A sit-to-stand rig has a foot platform in front and a seat stand behind, and this piece joins them on the floor so that a raised sitter cannot tip the platform backwards. With the middle of the platform's rear edge as datum, a recess under the platform reaches 63 mm forward, is 456 mm wide and 6.35 mm high with 10 mm corner radii, and five M6 screws come down through it 50 mm forward, at 0, ±105 and ±215 mm. The stand is held by four M5 screws 18 and 374 mm behind the datum, at ±130 mm, and its feet end 390 mm behind; the sitter and the seat bend the joint with up to 240 N m, floors are mopped, and two are made a year.

The piece must be flat on the floor, strong in bending and undone from above. One 6.35 mm sheet fills the recess's height, so the platform still sits flat. It is 450 mm wide and reaches 60 mm under the platform, 3 mm short of the recess's walls.

Spread over the full width, bending gives 240,000/(450 x 6.35²/6) = 79 MPa. Uneven loading may raise it to about 150 MPa, an estimate still to be tested, and 304 yields at about 210. It is strong enough but springy, so the platform can still lift a little; a deeper section would not fit under it.

All nine screws thread into the sheet, so no nuts or heads lie underneath. The tie screws pull with about 240/0.05 = 4.8 kN together, about 1 kN each if they share it evenly.

The rear edge lies 16 mm beyond the stand's feet. The front corners have 8 mm radii to clear those of the recess. Stainless stands mopping without a coating that the floor would scrape off.

CAD program (build123d, mm):

```python
"""Base sheet, lying on the floor at z = 0.
x points backwards from the platform's front edge, so the brief's datum, the middle of its rear edge, is at x = 350, y = 0."""

from build123d import *

STOOL_X = 546
SHEET_FRONT = 290
TIE_R = 10
TIE_SCREWS = [(SHEET_FRONT + 10, y) for y in (-215, -105, 0, 105, 215)]
SHEET_T, SHEET_W, SHEET_BACK = 6.35, 450, STOOL_X + 210
PROFILE = 40
STAND_L = 300
LEG_AT = (STAND_L - PROFILE) / 2
BRACKET_FOOT_HOLE = 28
SHEET_SCREWS = [(STOOL_X + way * (STAND_L / 2 + BRACKET_FOOT_HOLE), y) for y in (-LEG_AT, LEG_AT) for way in (-1, 1)]

with BuildPart() as sheet:
    with BuildSketch() as outline:
        with Locations((SHEET_FRONT, 0)):
            Rectangle(SHEET_BACK - SHEET_FRONT, SHEET_W, align=(Align.MIN, Align.CENTER))
        fillet(outline.vertices().group_by(Axis.X)[0], TIE_R - 2)
        fillet(outline.vertices().group_by(Axis.X)[-1], 3)
        for places, d in ((TIE_SCREWS, 6), (SHEET_SCREWS, 5)):
            with Locations(places):
                Circle(d / 2, mode=Mode.SUBTRACT)
    extrude(amount=SHEET_T)

result = sheet.part
```
